A breaker's closing spring is wound one ratchet tooth at a time, and this pawl keeps the wheel from running back between strokes. Seen from the right, with the front on the left, the wheel is driven clockwise. Its teeth are 15° apart, with radial faces from 31 to 35 mm radius. It is 6 mm thick and runs 0.7 mm off a steel plate.

Measured from the wheel's axis:
- The pawl swings on a shoulder screw in that plate, 48.5 mm in front and 35.3 mm below. The shoulder is 6.95 mm in diameter and 6.2 mm long.
- It must catch a tooth face that stands in front, 7° above level. Each stroke overruns by 4°, so the tooth drops back onto it.
- Its return spring, 2.5 to 7 N, is anchored 54.7 mm in front and 74.3 mm below, and needs its other end 36 mm away.

The closing spring gives at most 750 N × 22 mm = 16.5 N·m. Yearly need: 300.

At 34 mm radius, 16.5 N·m puts 485 N on the tip at worst, and the load arrives as a knock. I use 16MnCr5 plate, laser cut, with the tip hardened.

The tip is 42.7 mm from the pivot. It ends in a blunt face 3.5 mm high that leans 17° from square, so it beds almost flat on the radial tooth. The load line passes beside the pivot, on the side that draws the pawl into the wheel as long as friction stays below about 0.25. The toe is rounded to 0.6 mm, and about 2.5 mm of flat still bears on the tooth.

A short tail holds the return spring in a 3 mm hole. The spring pulls square to it, with a lever of 14 mm.

Six-millimetre plate would have only 0.2 mm of freedom under the screw's head, which plate tolerance could use up. Both faces are therefore ground by 0.1 mm, to 5.8 mm. The pivot hole is reamed to 7 mm.

CAD program (build123d, mm):

```python
"""Holding pawl. Its blunt nose beds almost flat on the tooth; the pointed nose in the code is not used here.
The origin lies on the pivot's axis, x runs to the toe, and z along the screw, away from the steel plate.
In place, seen from the right, x points to the rear and about 66 degrees up."""

import math
from build123d import *

def polar(radius, angle, about=(0, 0)):
    return about[0] + radius * math.cos(math.radians(angle)), about[1] + radius * math.sin(math.radians(angle))


def heading(a, b):
    return math.degrees(math.atan2(b[1] - a[1], b[0] - a[0]))


PAWL_L = 43
PAWL_TAIL = (-2.5, -14)
PAWL_T, PAWL_GROUND = 6, 0.1  # the plate, and what is ground off each face, so that the pawl is free on its screw's shoulder
PAWL_NOSE = (3.5, 17)  # a blunt nose's height, and the pawl's angle to the wheel's tangent
CUT = Mode.SUBTRACT


def across(axis, at):
    """The sketch plane square to an axis: x gives (y, z), y gives (x, z), z gives (x, y)."""
    return {"x": Plane.YZ.offset(at), "y": Plane.XZ.offset(-at), "z": Plane.XY.offset(at)}[axis]


def prism(axis, sketch, start, end, mode=Mode.ADD, taper=0):
    """Extrudes a sketch along an axis."""
    way = Vector(*[float(axis == a) for a in "xyz"]) * math.copysign(1, end - start)
    extrude(across(axis, start) * sketch, amount=abs(end - start), dir=way, taper=taper, mode=mode)


def outline(*points, mode=Mode.ADD):
    """A polygon in the open sketch."""
    area = sum(a[0] * b[1] - a[1] * b[0] for a, b in zip(points, points[1:] + points[:1]))
    Polygon(*(points if area > 0 else points[::-1]), align=None, mode=mode)


def eyes(points, d, mode=CUT):
    """Circles in the open sketch: holes, unless they are added."""
    with Locations(*points):
        Circle(d / 2, mode=mode)


def arm(a, ra, b, rb, mode=Mode.ADD):
    """A lever's arm in the open sketch: two round ends and their tangents."""
    lean = math.degrees(math.acos((ra - rb) / math.dist(a, b)))
    way = heading(a, b)
    a1, b1, b2, a2 = polar(ra, way - lean, a), polar(rb, way - lean, b), polar(rb, way + lean, b), polar(ra, way + lean, a)
    rim = [Edge.make_line(a1, b1), Edge.make_three_point_arc(b1, polar(rb, way, b), b2), Edge.make_line(b2, a2), Edge.make_three_point_arc(a2, polar(-ra, way, a), a1)]
    add(Face(Wire(rim)), mode=mode)


SHOULDER_D = 7
tail = PAWL_TAIL
bore = SHOULDER_D
blunt = True
ground = PAWL_GROUND

toe = (PAWL_L - 0.3, 0)
nose = [toe, polar(PAWL_NOSE[0], 90 + PAWL_NOSE[1], toe)] if blunt else [(PAWL_L - 0.7, 0.1), (PAWL_L - 0.7, 0.56)]
with BuildPart() as pawl:
    with BuildSketch() as plan:
        Circle(7)
        arm((0, 0), 4, tail, 4)
        outline((2, -5), (PAWL_L - 12, 1.7), *nose, (PAWL_L - 10, 8), (0, 6.5))
        if blunt:
            fillet(vertices().sort_by_distance(toe)[0], 0.6)
        eyes([(0, 0)], bore)
        eyes([tail], 3)
    prism("z", plan.sketch, ground, PAWL_T - ground)

result = pawl.part
```
